A bracket on the tool carriage reaches back over the bridge. This plate extends it to hold the moving end of a cable carrier.

Datum: the bracket's underside, midway between its two screws; x across, y to the rear.

- Bracket: 5 mm thick, from x = -22 to 26, ending at y = 6. Countersunk M4 × 10 screws come from below at x = ±7, y = 0.
- The bridge's top passes at z = -3.5.
- The carrier's end fitting stands at z = 10, from x = -22 to 12 and y = 29.5 to 78.5. It needs M4 threads at (-4, 63) and (5, 45), and key access from below at (-17.5, 35) and (-17.5, 73).
- A clamp bar under the band, centred at (-27, 54), 9 × 33 mm, hangs 2 mm below z = 10.
- Two 4.2 mm cables run forward near x = 18 and need places for ties.
- Load under 10 N at the fitting. 60 a year.

The heights settle the thickness. The carrier stands 10 mm above the bracket's underside, and only 3.5 mm is free below, so the plate is 10 mm thick and takes the bracket into a 5 mm recess. Both undersides are then flush. The 5 mm left above holds the M4 threads for the bracket's screws.

The plate is 62 mm wide and 100 mm long, enough to lap the bracket by 28 mm and carry the fitting. Under 10 N it hardly bends.

At the left edge a 2.5 mm deep recess gives the clamp bar 0.5 mm of air. Two 6.5 mm holes let a key reach the cable clamp's screws.

For ties, a row of ten 3 mm holes runs along x = 18. A second row at x = -18 stops after five, where the fitting begins. The bracket closes the first two holes of each row from below, so eight and three are left for ties. Five 4 mm holes lie along the middle. I mill it from 6061, because the recesses on both faces rule out plain sheet work.

CAD program (build123d, mm):

```python
"""Perforated plate. The origin is on the underside, at the middle of the front edge; the brief's datum lies at (0, 22, 0)."""

from functools import cache
from build123d import *

CUTTER_R = 3.5
CROSS_W = 49
CROSS_Y = 20
CROSS_END_X = 40
CROSS_END_SCREWS = ((18, 9), (27, -9))
CROSS_SPIGOT_L = 10
BAND_SCREW_Y = 12
BAND_CLAMP_T = 2
CLAMP_PLAY = 0.5
CLAMP_SCREW_X = 4.5
CLAMP_SCREW_Y = 19
ACCESS_D = 6.5  # for those screws, in what the carrier ends stand on
ANGLE_X, ANGLE_T, ANGLE_REAR = (40, 88), 5, -28
DECK_L, DECK_W, DECK_T, DECK_R = 100, 62, 10, 3
DECK_X, DECK_FRONT = 62, -56
DECK_ROW_X, DECK_ROW_Y, DECK_ROW_PITCH, DECK_ROW_HOLES = 18, 16, 8.5, 10
DECK_HOLES = ((0, 14.5), (0, 29.5), (0, 44.5), (-7, 39), (7, 39))
DECK_SCREWS = ((-7, 22), (7, 22))
BOTH = (-1, 1)
UP = (0, 0, 1)


def span(size, middle=0):
    return middle - size / 2, middle + size / 2


def facing(way, points):
    """Places at the points, with their z along way."""
    return [Location(Plane(p, z_dir=way)) for p in points]


def pad(plane, u, v, w, radius, mode=Mode.ADD):
    """A rectangle u by v with round corners on the plane, extruded from w[0] to w[1]."""
    with BuildSketch(plane.offset(w[0])) as outline:
        with Locations((sum(u) / 2, sum(v) / 2)):
            RectangleRounded(u[1] - u[0], v[1] - v[0], radius)
    extrude(outline.sketch, amount=w[1] - w[0], dir=plane.z_dir, mode=mode)


def pocket(plane, u, v, w, radius=CUTTER_R):
    pad(plane, u, v, w, radius, Mode.SUBTRACT)


def profile(plane, corners, w, mode=Mode.ADD):
    """An outline of (u, v) or (u, v, radius) corners on the plane, extruded from w[0] to w[1]."""
    with BuildSketch(plane.offset(w[0])) as outline:
        Polygon(*[c[:2] for c in corners], align=None)
        for u, v, radius in (c for c in corners if len(c) == 3):
            fillet(outline.vertices().sort_by_distance((u, v, 0))[0], radius)
    extrude(outline.sketch, amount=w[1] - w[0], dir=plane.z_dir, mode=mode)


def symmetric(half):
    return [*half, *[(-c[0], *c[1:]) for c in reversed(half)]]


@cache
def turned(*outline):
    """A solid of (radius, z) corners about z."""
    with BuildPart() as part:
        with BuildSketch(Plane.XZ):
            Polygon((0, outline[0][1]), *[c for c in outline if c[0]], (0, outline[-1][1]), align=None)
        revolve(axis=Axis.Z)
    return part.part


def bore(face, points, *outline, mode=Mode.SUBTRACT):
    shape = turned(*outline)
    with Locations(*facing(face, points)):
        add(shape, mode=mode)


def drill(face, points, d, depth, blind=False):
    """Holes in the face that looks along `face`; a blind one ends in the drill's point."""
    bore(face, points, (d / 2, 0), (d / 2, -depth), (0, -depth - 0.3 * d * blind))


CLAMP_SCREWS = [(CLAMP_SCREW_X, s * CLAMP_SCREW_Y) for s in BOTH]

half, end_x, end_y = DECK_W / 2, CROSS_END_X - DECK_X, CROSS_Y - DECK_FRONT
rows = [(s * DECK_ROW_X, DECK_ROW_Y + k * DECK_ROW_PITCH) for s in BOTH for k in range(DECK_ROW_HOLES)]
with BuildPart() as part:
    profile(Plane.XY, symmetric([(half, 0), (half, DECK_L, DECK_R)]), (0, DECK_T))
    pocket(Plane.XY, (ANGLE_X[0] - DECK_X - 0.5, ANGLE_X[1] - DECK_X + 0.5), (-DECK_T, ANGLE_REAR - DECK_FRONT + 5), (0, ANGLE_T))
    drill(UP, [(*p, DECK_T) for p in DECK_HOLES + DECK_SCREWS], 4, DECK_T)
    drill(UP, [(x, y, DECK_T) for x, y in rows if x > 0 or y < end_y - CROSS_W / 2], 3, DECK_T)
    # Under the carrier's end: its threads, room for the band clamp and the way to the cable clamp's screws
    pocket(Plane.XY, (-DECK_W, end_x), span(2 * BAND_SCREW_Y + CROSS_SPIGOT_L, end_y), (DECK_T - BAND_CLAMP_T - CLAMP_PLAY, DECK_T))
    for d, places in ((4, CROSS_END_SCREWS), (ACCESS_D, CLAMP_SCREWS)):
        drill(UP, [(end_x + x, end_y + y, DECK_T) for x, y in places], d, DECK_T)

result = part.part
```
